Chips swept off a router's table would fall on the linear rail beside it. A guard along each long edge must throw them clear.

Datum: the outer top edge of the bed's side member; x outward, z up.

- The member's top is 120 mm wide and 3110 mm long. Its long edges are rounded to 12 mm, so its flat ends at x = -12; the datum is where top and side would meet.
- The table's edge is at x = -25 and its top at z = +28. Sheets slide over it, so nothing may stand higher.
- The rail lies from x = 10 to 32, its upper side at z = -55, and is 2880 mm long.
- The gantry's upright passes at x = 58, with oil lines on it that reach in to x = 52.
- A 16 mm wide trim strip lies on the guard, centred at x = -16, held by seven M5 screws at 480 mm pitch.
- People lean on it: 100 N on a hand's width at the outer edge.

Yearly need: 600.

One strip of 2 mm DC01 with a single bend does the job. It lies flat on the member from x = -24, 1 mm clear of the table, runs out to x = 18, and then rises at about 37° to x = 48.

That covers the rail, whose outer side is at 32, with 16 mm to spare, and stays 4 mm clear of the oil lines. The raised edge stiffens the sheet and ends about 3 mm below the table's top, so a sheet slides over it.

A hand's 100 N on 100 mm of edge, 60 mm out from the end of the member's flat, gives 6000 / 67 = 90 MPa, about two thirds of the 140 MPa that this steel bears.

The trim strip's screws hold the guard too, through seven 5.5 mm holes, so it needs no fixings of its own. At 3080 mm it covers the rail's full length. It is powder coated.

The model, in FreeCAD:

```python
"""Side guard, on the right. x counts from the machine's middle, y from the guard's middle and z from the floor; the brief's datum lies at x = 650, z = 802."""

import math
import FreeCAD as App
import Part
from FreeCAD import Vector

SHEET = 2
BEND_R = 2
CLEAR = {3: 3.4, 4: 4.5, 5: 5.5, 6: 6.6, 8: 9, 12: 13.5}
TABLE_Z = 830
PLATE_W = 625
PLATE_T = 25
TABLE_LAND_RISE = 3
TABLE_SEAT = TABLE_Z - PLATE_T
BED_TOP = TABLE_SEAT - TABLE_LAND_RISE
EDGE_X = 634
GUARD_L = 3080
GUARD_KNEE = 668
GUARD_TIP = (698, 825)
GUARD_SCREWS = [480 * k for k in range(-3, 4)]

START_Y = -GUARD_L / 2
OUTER_R = BEND_R + SHEET
BEND = math.atan2(GUARD_TIP[1] - BED_TOP, GUARD_TIP[0] - GUARD_KNEE)
BEND_CENTRE = Vector(GUARD_KNEE - OUTER_R * math.tan(BEND / 2), START_Y, BED_TOP + OUTER_R)


def on_bend(radius, angle):
    """The point on the bend at radius, after turning through angle from the flat."""
    return BEND_CENTRE + Vector(math.sin(angle), 0, -math.cos(angle)) * radius


def bend_arc(radius):
    return Part.Arc(on_bend(radius, 0), on_bend(radius, BEND / 2), on_bend(radius, BEND)).toShape()


# The section of the bent sheet
near_start = Vector(PLATE_W + 1, START_Y, BED_TOP)
far_start = near_start + Vector(0, 0, SHEET)
near_tip = Vector(GUARD_TIP[0], START_Y, GUARD_TIP[1])
far_tip = near_tip + Vector(-math.sin(BEND), 0, math.cos(BEND)) * SHEET

section = Part.Wire([
    Part.makeLine(near_start, on_bend(OUTER_R, 0)),
    bend_arc(OUTER_R),
    Part.makeLine(on_bend(OUTER_R, BEND), near_tip),
    Part.makeLine(near_tip, far_tip),
    Part.makeLine(far_tip, on_bend(BEND_R, BEND)),
    bend_arc(BEND_R),
    Part.makeLine(on_bend(BEND_R, 0), far_start),
    Part.makeLine(far_start, near_start),
])
piece = Part.Face(section).extrude(Vector(0, GUARD_L, 0))

holes = [Part.makeCylinder(CLEAR[5] / 2, SHEET, Vector(EDGE_X, y, BED_TOP)) for y in GUARD_SCREWS]
piece = piece.cut(holes)

result = piece
Part.show(result)
```
